Datum: output axis, at the wheel's middle. x runs to the motor, y along the output, z up.
- Job: hold a worm at z = 63 over its wheel (103 x 26), in oil.
- Wheel set enters from -y. Cover joint at y = -32: spigot 110 x 7, M6 screws driven from +y at x, z = ±60, ±21 and ±22, -60.
- Far output bearing 68 x 15 from y = 32.5, 1 mm shim, seal 62 x 7.
- Worm cups: 52 across, back at x = -61, then 2 mm shim, 2 mm circlip and 7 mm cap; 68 across, back at x = 74 against a flange spigot. Flange joint at x = 81, four M6 at y ±38, 20 above and below the worm.
- Machine: four M8 bolts on 102 x 76 at z = -72.5 or at z = 110; or six at x = -72.5, y ±38, z = ±51 and 88.5; or bore 75 and eight M8 on 90, from 22.5°, at y = 53.
- Loads: worm thrust 4.0 kN either way; 5 kN radial at the far bearing.
- Heat to shed: 0.37 kW.
- Plugs: M12 x 1.5 taper plug, 10 long, for the drain; M12 x 1.5 vent plug, 8 long under its head, hexagon 17, on top.
- 20,000 a year.

Four bearing and register bores must stay true to each other, so they share one undivided casting, which the wheel set enters from the cover side. At 20,000 a year A380 is die cast, with slides that core the worm tunnel from both ends. Seats, joints, mounting faces and holes are machined.

Both worm seats are bored in line from the motor end, as the 52 mm seat is reached through the 68 mm one. The circlip groove is 55 across; its 1.5 mm step takes the 4.0 kN at 16 MPa.

Two frames, 94 mm over both, carry the mounting holes. Their webs are 4.5 mm thick at the drum and thin outward with the draft, and air passes between them. Five fins on each side stand beside the worm tunnel, near the mesh that makes the heat.

The cover's screws go in from behind, so 11 mm holes through the far web let screw and key pass. The drain port is low at the motor end and the vent port on top of the tunnel.

The model, in CadQuery:

```python
"""Housing."""

import math
import cadquery as cq

CENTRES = 63
STOCK, DRAFT, CORE_DRAFT, BLEND = 0.5, 1.5, 2.5, 1
SPIGOT_PLAY = 0.04
LEAD_IN = 0.5 / math.tan(math.radians(30))
HALF, TOP, CORNER = 72.5, 110, 6  # the feet lie HALF under the axis
FRAME_Y, WEB_Y, GAP_Y, GAP_DRAFT = 47, 27.5, 23, 1.2
PAD, PAD_FROM, RELIEF, BAR_IN, TOP_BAR_IN = 7.5, 37.5, 1, 68, 104.5
BOLT_D, BOLT_Y, BOLT_X, BOLT_TOP_Z = 9, 38, 51, 88.5
WEB_HOLE_D, WEB_HOLE_AT = 10, 58
SINK_CORNER, SINK_TIP, SINK_DEPTH = 63.5, 44, 1.2  # the three-cornered sinking round each of these holes
SLOPE_Z, SLOPES = 88, [(0, 42, 9), (0, 62, 1), (-63.5, 3.5, 4), (63.5, 3.5, 4)]  # middle, half length, overhang
SLOT_Z, SLOT_SIZE = 100.5, (14, 6)
NOTCH_DEPTH, NOTCHES = 8, [(-1, 11, 9), (1, 17.5, 4)]  # end, half width at the face and at the floor
DRUM_R, SEAT_Y, CHAMBER_D, CHAMBER_FLOOR, REGISTER = 58, 32, 110, 27.5, 8
TUNNEL_R, INPUT_BOSS_R, INPUT_BOSS_X, NECK_R, NECK_X = 30.5, 35.5, 45, 38, 56
JOINT_X = 81  # the neck ends in a pad for the motor flange
FINS, FIN_PITCH, FIN_W, FIN_TOP, FIN_FOOT = 5, 13, 3.5, 85, 35
PLUG_Y, PLUG_Z, PLUG_D, PLUG_PITCH, PLUG_BOSS_R, PLUG_THREAD, PLUG_DRILL = -17.5, -43, 12, 1.5, 10.5, 20, 50
PLUG_MOUTH, PLUG_SUNK = 12.5, 6  # the taper plug binds where the thread begins, under this counterbore
VENT_X, VENT_Z = 30, 99  # fill and vent port on the tunnel, between the frames, with the drain's thread
FACE_Y, PILOT_Y, PILOT_D = 53, 56, 75
FACE_R = 52.5
FAR_BOSS_R, FAR_PAD_W = 40, (4, 63)
FACE_CIRCLE, FACE_THREAD, FACE_DRILL = 90, 15, 17.5
FACE_HOLES = [(FACE_CIRCLE / 2 * math.cos(a), FACE_CIRCLE / 2 * math.sin(a)) for a in (math.radians(22.5 + 45 * k) for k in range(8))]
DISC_R = 64
ARM = 66
ARM_W = 64
ARM_CORNER = 8
COVER_SCREWS = [(way * x, z) for way in (-1, 1) for x, z in ((60, 21), (60, -21), (22, -60))]  # put in from behind
COVER_HEAD_Y = 25
M6_HEAD_ROOM = 11
M6_CLEAR = 6.6
OUTPUT_BEARING, OUTPUT_BEARING_Y = (40, 68, 15), 32.5  # bore, outside, width; the rings that stand still slide in H7 seats
OUTPUT_SHIM = (55, 68, 1)  # made up to centre the wheel under the worm, and for the hub's end play
SHOULDER_Y = OUTPUT_BEARING_Y + OUTPUT_BEARING[2] + OUTPUT_SHIM[2]
INPUT_BEARING, TAIL_BEARING = (40, 68, 19, 19, 14.5, 14, 28.2), (25, 52, 19.25, 18, 15, 21, 18.8)
INPUT_CUP_X, TAIL_CUP_X = 74, -61  # their backs: on the motor flange's spigot, and on shim and circlip
TAIL_SHOULDER_X = TAIL_CUP_X + TAIL_BEARING[2]
INPUT_FLOOR_X = INPUT_CUP_X - INPUT_BEARING[4] - 2
TAIL_SHIM = (42, 52, 2)  # chosen for 0.02 to 0.05 of end play
CLIP_T, CLIP_GROOVE, CLIP_SLOT = 2, 55, 2.15  # DIN 472, 52 x 2
CLIP_X = TAIL_CUP_X - TAIL_SHIM[2] - CLIP_T
SEAL_D = 62
RIB = 3.5
NECK_SCREWS = [(y, dz) for y in (-BOLT_Y, BOLT_Y) for dz in (-20, 20)]  # y, and height from the worm's axis: four M6 tapped from the joint, for the motor flange
NECK_LUG_R = 8
NECK_THREAD = 14.5
WORM_AXIS = cq.Location(cq.Plane((0, 0, CENTRES), (0, 1, 0), (1, 0, 0)))
PLUG_AXIS = cq.Location(cq.Plane((0, PLUG_Y, PLUG_Z), (0, 1, 0), (1, 0, 0)))
VENT_AXIS = cq.Location((VENT_X, 0, 0))
NEAR_SIDE = cq.Location(cq.Plane.named("XZ"))
FAR_SIDE = cq.Location(cq.Plane((0, 0, 0), (-1, 0, 0), (0, 1, 0)))


def lean(height, angle=DRAFT):
    return abs(height) * math.tan(math.radians(angle))


def placed(location, body):
    """A body moved to a location."""
    return cq.Workplane(obj=body.val().moved(location))


def spread(body, points):
    """Copies of a body at points (x, y)."""
    return cq.Workplane(obj=cq.Compound.makeCompound([body.val().moved(cq.Location((x, y, 0))) for x, y in points]))


def profile(*corners):
    """A polygon from corners (x, y) or (x, y, fillet)."""
    outline = cq.Sketch().polygon([c[:2] for c in corners + corners[:1]])
    for x, y, radius in (c for c in corners if len(c) == 3):
        outline = outline.reset().vertices(cq.selectors.NearestToPointSelector((x, y, 0))).fillet(radius)
    return outline.reset()


def revolved(*corners):
    """A body round Z from corners (r, z) or (r, z, fillet)."""
    return cq.Workplane("XZ").placeSketch(profile(*corners)).revolve(360, (0, 0, 0), (0, 1, 0))


def pin(r, root, tip, angle=CORE_DRAFT):
    """A boss or a core pin along Z that narrows from its root to its tip."""
    return revolved((0, root), (r, root), (r - lean(tip - root, angle), tip), (0, tip))


def drafted(outline, root, tip, angle=CORE_DRAFT, rounded=0):
    """A sketch drawn out along Z, narrowing from its root to its tip."""
    body = cq.Workplane().placeSketch(outline).extrude(abs(tip - root), taper=angle)
    if rounded:
        body = body.faces(">Z").edges().fillet(rounded)
    if tip < root:
        body = body.mirror("XY")
    return body.translate((0, 0, root))


def bore(d, start, end):
    return revolved((0, start), (d / 2, start), (d / 2, end), (0, end))


def drilled(d, mouth, end):
    """A blind hole along Z with the point of a 140 degree drill."""
    return revolved((0, mouth), (d / 2, mouth), (d / 2, end), (0, end + math.copysign(lean(d / 2, 20), end - mouth)))


def tapped(d, core, mouth, thread, depth):
    """A blind tapped hole; thread and depth are signed lengths along Z."""
    return bore(d, mouth, mouth + thread).union(drilled(core, mouth, mouth + depth))


def mirrored(half):
    return half + [(-x, *rest) for x, *rest in reversed(half)]


def cross_outline(inset=0):
    """The joint between cover and housing: a disc with four round-cornered arms."""
    length, width = 2 * (ARM - inset), ARM_W - 2 * inset
    return (
        cq.Sketch()
        .circle(DISC_R - inset)
        .rect(length, width)
        .rect(width, length)
        .clean()
        .vertices(">X or <X or >Y or <Y")
        .fillet(ARM_CORNER - inset)
        .reset()
    )


def face_outline(ring, inner, outer):
    """The side face: a ring with four pads, of these widths at the axis and at the edge."""
    pad = [(0, -inner / 2), (FACE_R + 1, -outer / 2), (FACE_R + 1, outer / 2), (0, inner / 2), (0, -inner / 2)]
    return (
        cq.Sketch()
        .circle(FACE_R)
        .push([cq.Location((0, 0, 0), (0, 0, 1), 90 * k) for k in range(4)])
        .polygon(pad, mode="i")
        .reset()
        .clean()
        .circle(ring)
        .clean()
    )


def pockets(reach, root, tip):
    """Four cores between the bosses of a side face's holes, round the wall of the bearing seat."""
    inner, boss, corner, angle = OUTPUT_BEARING[1] / 2 + RIB, 7, 1.6, 2
    x, y = FACE_HOLES[0]
    core = (
        cq.Workplane("XZ")
        .polyline([(inner, root), (reach + 1, root), (reach + 1, tip), (inner + lean(tip - root, angle), tip)])
        .close()
        .extrude(y - 0.5, both=True)
        .intersect(pin(reach, root, tip, angle).rotate((0, 0, 0), (0, 0, 1), 180))
        .cut(spread(pin(boss, root, tip, -angle), [(x, y), (x, -y)]))
    )
    # The upright corners are rounded with cones: one at the seat's wall and one at the rim, beside each boss
    clear, rim_r = boss + corner, reach - corner
    at_wall = cq.Vector(inner + corner, y - math.sqrt(clear**2 - (x - inner - corner) ** 2), 0)
    turn = math.atan2(y, x) - math.acos((rim_r**2 + (FACE_CIRCLE / 2) ** 2 - clear**2) / (rim_r * FACE_CIRCLE))
    at_rim = cq.Vector(rim_r * math.cos(turn), rim_r * math.sin(turn), 0)
    for centre, outward in ((at_wall, cq.Vector(-1, 0, 0)), (at_rim, at_rim.normalized())):
        to_boss = (cq.Vector(x, y, 0) - centre).normalized()
        wedge = (
            cq.Workplane(origin=(0, 0, root))
            .polyline([centre, centre + outward * 10, centre + to_boss * 10])
            .close()
            .extrude(tip - root)
        )
        cone = placed(cq.Location(centre), pin(corner, root, tip, angle)).intersect(wedge)
        core = core.cut(wedge.mirror("XZ", union=True)).union(cone.mirror("XZ", union=True))
    core = core.faces(">Z").edges().fillet(0.6)
    return cq.Workplane(obj=cq.Compound.makeCompound([core.rotate((0, 0, 0), (0, 0, 1), 90 * k).val() for k in range(4)]))


def joint_groove(inner, mouth, floor, boss):
    """Cores out a face of the joint between cover and housing, round the bosses of its screws."""
    groove = revolved((inner, mouth), (DISC_R - 3, mouth), (DISC_R - 3.4, floor, 0.8), (inner + 0.4, floor, 0.8))
    return groove.cut(spread(pin(boss, floor, mouth), COVER_SCREWS))


def pilot_boss():
    r, face, top = PILOT_D / 2 + STOCK, FACE_Y + STOCK, PILOT_Y + STOCK
    return revolved((0, FACE_Y), (r + 1.3, FACE_Y), (r + 1.3, face), (r + 0.2, face, BLEND), (r, top), (0, top))


def hub_cores(inside, reach):
    """What the die cores out of a side face: bearing seat with its lead-in, seal bore, a pocket under each pad and the eight holes."""
    seat, seal, floor = OUTPUT_BEARING[1] / 2 - 0.3, SEAL_D / 2 - 0.3, SHOULDER_Y - STOCK
    return (
        revolved((0, inside), (seat + 1.3, inside), (seat, inside + 2.3), (seat - 0.5, floor, 0.8),
                 (seal, floor), (seal - 0.4, PILOT_Y + STOCK), (0, PILOT_Y + STOCK))
        .union(pockets(reach, inside, FACE_Y - 4))
        .union(spread(pin(3.2, FACE_Y + STOCK, FACE_Y - FACE_DRILL - 2, 2), FACE_HOLES))
    )


def hub_cuts(inside):
    """The machining of a side face: pads, pilot, bearing seat, seal bore and eight M8."""
    pilot, seat, seal = PILOT_D / 2 - SPIGOT_PLAY / 2, OUTPUT_BEARING[1] / 2, SEAL_D / 2
    return (
        revolved((0, inside), (seat, inside), (seat, SHOULDER_Y), (seal, SHOULDER_Y),
                 (seal, PILOT_Y - LEAD_IN), (seal + 0.5, PILOT_Y), (pilot, PILOT_Y), (pilot, FACE_Y), (FACE_R + 1, FACE_Y),
                 (FACE_R + 1, PILOT_Y + 1), (0, PILOT_Y + 1))
        .union(spread(tapped(8, 6.8, FACE_Y, -FACE_THREAD, -FACE_DRILL), FACE_HOLES))
    )


def frame_casting():
    """The near frame with its web and fins."""
    out, low, step, side = HALF + STOCK, HALF - RELIEF, PAD_FROM - 2, HALF - PAD
    pocket = profile(*mirrored([(step, -BAR_IN), (PAD_FROM, -side), (side, -side, 3), (side, -PAD_FROM), (BAR_IN, -step), (BAR_IN, step),
                                (side, PAD_FROM), (side, TOP - PAD, 3), (PAD_FROM, TOP - PAD), (step, TOP_BAR_IN)]))
    fins = (
        cq.Sketch()
        .push([(FIN_PITCH * (k - (FINS - 1) / 2), (FIN_TOP + FIN_FOOT) / 2) for k in range(FINS)])
        .rect(FIN_W + 1, FIN_TOP - FIN_FOOT)
        .reset()
    )
    frame = (
        cq.Workplane("XZ")
        .polyline(mirrored([(step, -low), (PAD_FROM, -out), (out - CORNER - 1, -out), (out, CORNER + 1 - out), (out, -PAD_FROM), (low, -step), (low, step),
                            (out, PAD_FROM), (out, TOP - CORNER - STOCK), (out - CORNER - 1, TOP + STOCK), (PAD_FROM, TOP + STOCK),
                            (step, TOP - RELIEF)]))
        .close()
        .extrude(FRAME_Y)
        .cut(placed(NEAR_SIDE, drafted(pocket, FRAME_Y, WEB_Y, rounded=1)))
    )
    for middle, length, overhang in SLOPES:
        corners = mirrored([(length - 1, -WEB_Y - overhang), (length, -WEB_Y)])
        outline = cq.Wire.makePolygon([cq.Vector(middle + x, y, TOP_BAR_IN) for x, y in corners], close=True)
        frame = frame.union(cq.Workplane(obj=cq.Solid.extrudeLinear(outline, [], cq.Vector(0, overhang, SLOPE_Z - TOP_BAR_IN))))
    return frame.union(placed(NEAR_SIDE, drafted(fins, WEB_Y - 2, SEAT_Y, 4)))


def frame_gap():
    """The room between the two frames, which opens outward from the drum."""
    far = 2 * HALF
    wide = GAP_Y + lean(far - DRUM_R, GAP_DRAFT)
    gap = placed(NEAR_SIDE, revolved((DRUM_R, -GAP_Y, 2), (far, -wide), (far, wide), (DRUM_R, GAP_Y, 2)))
    _, length, overhang = SLOPES[0]
    hollows = (  # the hollows behind the slopes are open at the top
        cq.Workplane("YZ")
        .polyline(mirrored([(GAP_Y, SLOPE_Z), (GAP_Y + 1 + overhang / 2, TOP + STOCK)]))
        .close()
        .extrude(length - 3, both=True)
    )
    return gap.union(hollows)


def end_cores():
    """The cores on the end slides: worm tunnel, four screw holes and oil port from the motor end, worm tunnel from the tail."""
    out, meet, step = HALF + STOCK, TAIL_SHOULDER_X + 5, INPUT_BOSS_X + 3
    seat, tail = INPUT_BEARING[1] / 2, TAIL_BEARING[1] / 2
    # The input seat's core runs on past the cup, as the cage of a 32008 needs 65 across for 4.5 beyond it
    return [placed(WORM_AXIS, pin(seat - 0.3, JOINT_X + STOCK, step, 1.5).union(pin(tail + 1.8, step, meet, 1))),
            placed(WORM_AXIS, spread(pin(2.35, JOINT_X + STOCK, HALF - 3, 2), NECK_SCREWS)),
            placed(PLUG_AXIS, pin((PLUG_D - PLUG_PITCH) / 2 - 0.25, out, HALF - PLUG_DRILL, 1)),
            placed(WORM_AXIS, pin(tail - 0.3, -out, meet, 1.7))]


def neck_lugs(r):
    """Four lugs on the neck, for the screws between housing and motor flange."""
    lugs = cq.Sketch()
    for y, dz in NECK_SCREWS:
        lug = cq.Workplane(origin=(0.9 * y, 0.9 * dz, 0)).slot2D(0.2 * math.hypot(y, dz) + 2 * r, 2 * r, math.degrees(math.atan2(dz, y)))
        lugs = lugs.face(lug.val())
    return lugs


def housing_casting():
    out, pad = HALF + STOCK, JOINT_X + STOCK
    slot = cq.Sketch().rect(*SLOT_SIZE).vertices().fillet(2).reset()
    sink = profile((SINK_TIP, -SINK_CORNER, 3), (SINK_CORNER, -SINK_CORNER, 3), (SINK_CORNER, -SINK_TIP, 3))
    # blunts the nooks between the tunnel and the webs
    blend = cq.Sketch().push([(0, -(TUNNEL_R - 8) / 2)]).rect(2 * WEB_Y - 2, TUNNEL_R - 8).reset()
    far_wall = (  # the closed side of the drum stands back between the fins
        cq.Sketch()
        .circle(DRUM_R - 0.5)
        .rect(2 * BAR_IN + 2, ARM_W)
        .clean()
        .push([(0, FIN_FOOT + DRUM_R / 2)])
        .rect((FINS - 1) * FIN_PITCH, DRUM_R, mode="s")
        .reset()
        .clean()
    )
    between_webs = cq.Workplane().box(4 * HALF, 2 * WEB_Y - 2, 4 * HALF)
    casting = frame_casting().mirror("XZ", union=True).cut(frame_gap())
    casting = (
        casting
        .union(placed(WORM_AXIS, revolved(
            (0, -out), (TUNNEL_R - 0.6, -out), (TUNNEL_R, -FIN_FOOT), (TUNNEL_R, INPUT_BOSS_X - 0.4),
            (INPUT_BOSS_R, INPUT_BOSS_X, 1), (INPUT_BOSS_R, NECK_X - 0.5), (NECK_R, NECK_X, 1), (NECK_R - 0.6, pad), (0, pad))))
        .union(placed(WORM_AXIS, pin(NECK_R + 0.3, INPUT_BOSS_X + 1, NECK_X + 4, 2)).intersect(between_webs))  # no step where the slide draws
        .union(placed(WORM_AXIS, drafted(neck_lugs(NECK_LUG_R), HALF - 2, pad, DRAFT)))
        .union(placed(VENT_AXIS, pin(PLUG_BOSS_R + 0.8, CENTRES + TUNNEL_R / 2, VENT_Z + STOCK)))
        .union(placed(WORM_AXIS, drafted(blend, -FIN_FOOT, STOCK + RELIEF - out, 1)))
        .union(cq.Workplane(origin=(INPUT_BOSS_X - 4, 0, CENTRES - TUNNEL_R + 2))  # fills the nook between drum and input boss
               .box(10, 2 * GAP_Y + 2, 12, centered=(True, True, False)))
        .union(placed(PLUG_AXIS, pin(PLUG_BOSS_R + 0.8, DRUM_R / 2, out, 1.2)).intersect(between_webs))
        .union(placed(NEAR_SIDE, drafted(cross_outline(0.5), WEB_Y - 1, SEAT_Y + STOCK, 3)))  # seat of the cover
        .union(placed(FAR_SIDE, pin(DRUM_R - 1, WEB_Y - 1, SEAT_Y - 1.5, 3)))
        .union(placed(FAR_SIDE, drafted(far_wall, WEB_Y - 1, SEAT_Y, 3)))
        .union(placed(FAR_SIDE, drafted(face_outline(FAR_BOSS_R, *FAR_PAD_W), WEB_Y - 1, FACE_Y + STOCK, 1.2)))
        .union(placed(FAR_SIDE, pilot_boss()))
    )
    mouth = CHAMBER_D / 2 - 0.3
    casting = casting.cut(placed(FAR_SIDE, revolved(
        (0, -SEAT_Y - STOCK), (mouth, -SEAT_Y - STOCK), (mouth - lean(SEAT_Y + CHAMBER_FLOOR), CHAMBER_FLOOR, 2), (0, CHAMBER_FLOOR))))
    casting = casting.cut(placed(FAR_SIDE, hub_cores(CHAMBER_FLOOR, FACE_R - 3)))
    for core in end_cores():
        casting = casting.cut(core)
    casting = casting.cut(placed(VENT_AXIS, pin((PLUG_D - PLUG_PITCH) / 2 - 0.25, VENT_Z + STOCK, CENTRES + TUNNEL_R / 2)))
    groove = placed(NEAR_SIDE, joint_groove(DRUM_R - 0.5, SEAT_Y + STOCK, WEB_Y + 0.5, 7.5))
    casting = casting.cut(groove.cut(placed(WORM_AXIS, bore(2 * TUNNEL_R - 1, -HALF, HALF))))
    web_cores = (  # holes in the webs' lower corners, and the slot under the top bar
        drafted(sink, WEB_Y + 1, WEB_Y - SINK_DEPTH, 4)
        .mirror("YZ", union=True)
        .union(spread(pin(WEB_HOLE_D / 2, WEB_Y, GAP_Y, 4), [(-WEB_HOLE_AT, -WEB_HOLE_AT), (WEB_HOLE_AT, -WEB_HOLE_AT)]))
        .union(spread(drafted(slot, WEB_Y + SLOPES[0][2], GAP_Y), [(0, SLOT_Z)]))
    )
    for side in (NEAR_SIDE, FAR_SIDE):
        casting = casting.cut(placed(side, web_cores))
    for end, face, floor in NOTCHES:
        notch = (
            cq.Workplane("YZ", origin=(end * ARM, 0, 0))
            .polyline([(-FRAME_Y, -face), (NOTCH_DEPTH - FRAME_Y, -floor), (NOTCH_DEPTH - FRAME_Y, floor), (-FRAME_Y, face)])
            .close()
            .extrude(end * PAD)
        )
        casting = casting.cut(notch)
    return casting


def bolt_holes():
    """For each outer face of the frames: the way it looks, and the mouths of its mounting holes."""
    ys = (-BOLT_Y, BOLT_Y)
    return {(0, 0, -1): [(x, y, -HALF) for y in ys for x in (-BOLT_X, BOLT_X)],
            (0, 0, 1): [(x, y, TOP) for y in ys for x in (-BOLT_X, BOLT_X)],
            (-1, 0, 0): [(-HALF, y, z) for y in ys for z in (-BOLT_X, BOLT_X, BOLT_TOP_Z)],
            (1, 0, 0): [(HALF, y, -BOLT_X) for y in ys]}


milled = (  # the mounting faces and the pad are milled
    cq.Workplane("XZ")
    .polyline([(-HALF, -HALF), (HALF, -HALF), (HALF, 0), (JOINT_X, 0), (JOINT_X, TOP), (-HALF, TOP)])
    .close()
    .extrude(HALF, both=True)
)
housing = housing_casting().intersect(milled)
for way, mouths in bolt_holes().items():
    for mouth in mouths:
        housing = housing.cut(placed(cq.Location(cq.Plane(mouth, normal=way)), bore(BOLT_D, 0, -PAD - 1.5)))

housing = housing.cut(cq.Workplane("XZ", origin=(0, -SEAT_Y, 0)).placeSketch(cross_outline()).extrude(2 * STOCK))
r = CHAMBER_D / 2
housing = housing.cut(placed(NEAR_SIDE, revolved(
    (0, SEAT_Y), (r + 0.5, SEAT_Y), (r, SEAT_Y - LEAD_IN), (r, SEAT_Y - REGISTER), (0, SEAT_Y - REGISTER))))
housing = housing.cut(placed(FAR_SIDE, hub_cuts(CHAMBER_FLOOR)))
cover_screw = bore(M6_HEAD_ROOM, -SEAT_Y, COVER_HEAD_Y).union(bore(M6_CLEAR, 0, SEAT_Y))
housing = housing.cut(placed(NEAR_SIDE, spread(cover_screw, COVER_SCREWS)))

r, tail = INPUT_BEARING[1] / 2, TAIL_BEARING[1] / 2
housing = (
    housing
    .cut(placed(WORM_AXIS, revolved(
        (0, JOINT_X), (r + 0.5, JOINT_X), (r, JOINT_X - LEAD_IN), (r, INPUT_FLOOR_X), (tail, INPUT_FLOOR_X), (tail, LEAD_IN - HALF),
        (tail + 0.5, -HALF), (0, -HALF))))
    .cut(placed(WORM_AXIS, bore(CLIP_GROOVE, CLIP_X, CLIP_X + CLIP_SLOT)))
    .cut(placed(WORM_AXIS, spread(tapped(6, 5, JOINT_X, -NECK_THREAD, HALF - PAD - 1.5 - JOINT_X), NECK_SCREWS)))
    .cut(placed(VENT_AXIS, bore(2 * PLUG_BOSS_R + 2, VENT_Z, VENT_Z + 1).union(bore(PLUG_D, VENT_Z, CENTRES + TUNNEL_R / 2))))
    .cut(placed(PLUG_AXIS, tapped(PLUG_D, PLUG_D - PLUG_PITCH, HALF, -PLUG_THREAD, -PLUG_DRILL)))
    .cut(placed(PLUG_AXIS, bore(PLUG_MOUTH, HALF, HALF - PLUG_SUNK)))
)

result = housing
```
